We need a spacer between a swivel caster and the suspension arm above it, on a hospital robot.

Take the floor as datum. The caster's top plate lies at 95 mm. It is 76 mm across the robot and 60 along it, 3 mm thick, with four 6.6 mm holes at 60 x 44. The arm is 57.6 mm wide. Its underside has a cross slot 60.6 mm long whose floor is at 130 mm, with the slot's edges 5 mm lower. Two 9 mm holes, 36 mm apart along the arm, run up through 25 mm of metal.

The caster carries 500 N rolling and 800 N when it drops off a sill. A sill can also push it with 400 N at floor level, from any side. The robot has two of these joints, so 300 a year.

The gap is 130 - 95 = 35 mm, and a solid block fills it with no welding. I saw it from 6061 flat bar to 76 x 60, the size of the caster's plate, so the plate is backed all over. The 60 mm length drops into the arm's slot with 0.6 mm of play. The slot keeps the caster square and takes pushes along the arm.

A sideways push is the hard case: 400 N x 130 mm = 52 N m, tipping about the arm's edge 28.8 mm from the screws. That is 900 N on each of two M8 screws, which is light for them. Their threads are 20 mm deep, of which a 40 mm screw uses 15, nearly two diameters. Four M6 threads 16 mm deep take the caster from below. Upper and lower holes overlap in height, but they stand 30 mm apart in plan.

CAD program (CadQuery, mm):

```python
"""Caster block. z = 0 is its underside, 95 above the floor; x runs across the robot and y along it. The rocker is the suspension arm."""

import math
import cadquery as cq

CASTER_H = 95
CASTER_HOLES = (60, 44)
ROCKER_H = 30
ROCKER_SLOT = 5
PIVOT_Z = 140
ROCKER_LOW = PIVOT_Z - ROCKER_H / 2
CASTER_BLOCK, BLOCK_PITCH, CASTER_TAP = (76, 60, ROCKER_LOW + ROCKER_SLOT - CASTER_H), 36, 16


def tap_depths(size, depth):
    """Length of full thread, tap drill, and depth of that drill for a blind thread."""
    pitch = {3: 0.5, 4: 0.7, 5: 0.8, 6: 1, 8: 1.25}[size]
    return depth, round(size - pitch + 0.01, 1), depth + math.ceil(2.5 * pitch)


def tapped(places, size, depth):
    """Blind threads along -z of each place, with the point of a 140 degree drill."""
    depth, drill, drilled = tap_depths(size, depth)
    point = drill / 2 / math.tan(math.radians(70))
    thread = (
        cq.Workplane("XZ")
        .polyline([
            (0, 0),
            (size / 2, 0),
            (size / 2, -depth),
            (drill / 2, -depth),
            (drill / 2, -drilled),
            (0, -drilled - point),
        ])
        .close()
        .revolve(360, (0, 0, 0), (0, 1, 0))
        .val()
    )
    return places.eachpoint(lambda loc: thread.moved(loc), useLocalCoordinates=True)


END_TAP = 20

underside = cq.Workplane("XY").workplane(invert=True)
top = cq.Workplane("XY").workplane(offset=CASTER_BLOCK[2])

spacer = (
    cq.Workplane("XY")
    .box(*CASTER_BLOCK, centered=(True, True, False))
    .cut(tapped(underside.rarray(*CASTER_HOLES, 2, 2), 6, CASTER_TAP))
    .cut(tapped(top.rarray(1, BLOCK_PITCH, 1, 2), 8, END_TAP))
)

result = spacer
```
